- Job: closes the opening through which a drawer of fuses and converters slides out of a robot's rear wall, and gives the hand something to pull.
- Datum: the middle of the opening, seen from behind. The opening is 326 × 92 mm.
- The wall has M5 threads at (±165, ±56) and (±55, ±56). Spacers hold the front 2 mm off the wall, over a foam seal that covers a 20 mm land round the opening.
- The wall is upright down to 76 mm below the datum. Below that it slopes away from the hand, 39 degrees off upright.
- On its way out the front passes under the robot's shell, whose lower edge is 69 mm above the datum, and over the bumper's bar, whose top is 104 mm below it.
- The aluminium drawer, 320 mm wide outside, is joined to the front's inner face; its underside is 44 mm below the datum. It carries 1.65 kg of units and rests on runners.
- Outdoors, with spray, IP54. Sixty are needed each year.

The front must press evenly on foam and take a pull, while the runners carry the weight. A flat 3 mm plate of 5052 does that, and it welds to the aluminium drawer. It is laser cut, with no tool to pay for at 60 a year.

The plate measures 366 × 132 mm, which covers the 20 mm land all round. Its eight holes are 7 mm for M5 screws, so the welded drawer can settle in its runners before the screws are tightened.

A separate handle would need holes through the sealed front. Instead, a tab 80 mm wide hangs 26 mm below the plate's edge. It ends 92 mm below the datum, 16 mm past the point where the wall slopes away, so fingertips get behind it, and passes 12 mm over the bumper's bar. The plate's upper edge passes 3 mm under the shell. Outline edges are broken by 0.3 mm for the hand.

The model, in CadQuery:

```python
"""Drawer front. Its grip hangs past the point where the wall slopes away, so fingers get behind it. Seen from behind, x points right and y up; z = 0 is the inner face, 2 mm off the wall."""

import cadquery as cq

EDGE_BREAK = 0.3  # cut edges that a hand meets are broken


def corners(x, y):
    return [(x, y), (-x, y), (-x, -y), (x, -y)]


DRAWER_OPENING = (326, 92)
DOOR_T, DOOR_LAND, DOOR_GRIP, DOOR_SCREWS = 3, 20, (80, 26), corners(165, 56) + corners(55, 56)

DOOR_SIZE = tuple(size + 2 * DOOR_LAND for size in DRAWER_OPENING)

grip = (
    cq.Workplane("XY", origin=(0, -DOOR_SIZE[1] / 2, 0))
    .rect(DOOR_GRIP[0], 2 * DOOR_GRIP[1])
    .extrude(DOOR_T)
    .edges("|Z")
    .fillet(10)
)

part = cq.Workplane("XY").rect(*DOOR_SIZE).extrude(DOOR_T).edges("|Z").fillet(6).union(grip)

# Breaks the outline on both sides. Round holes stay square, for screw heads.
part = part.faces("|Z").edges().chamfer(EDGE_BREAK)
part = part.faces(">Z").workplane(origin=(0, 0, 0)).pushPoints(DOOR_SCREWS).hole(7)

result = part
```
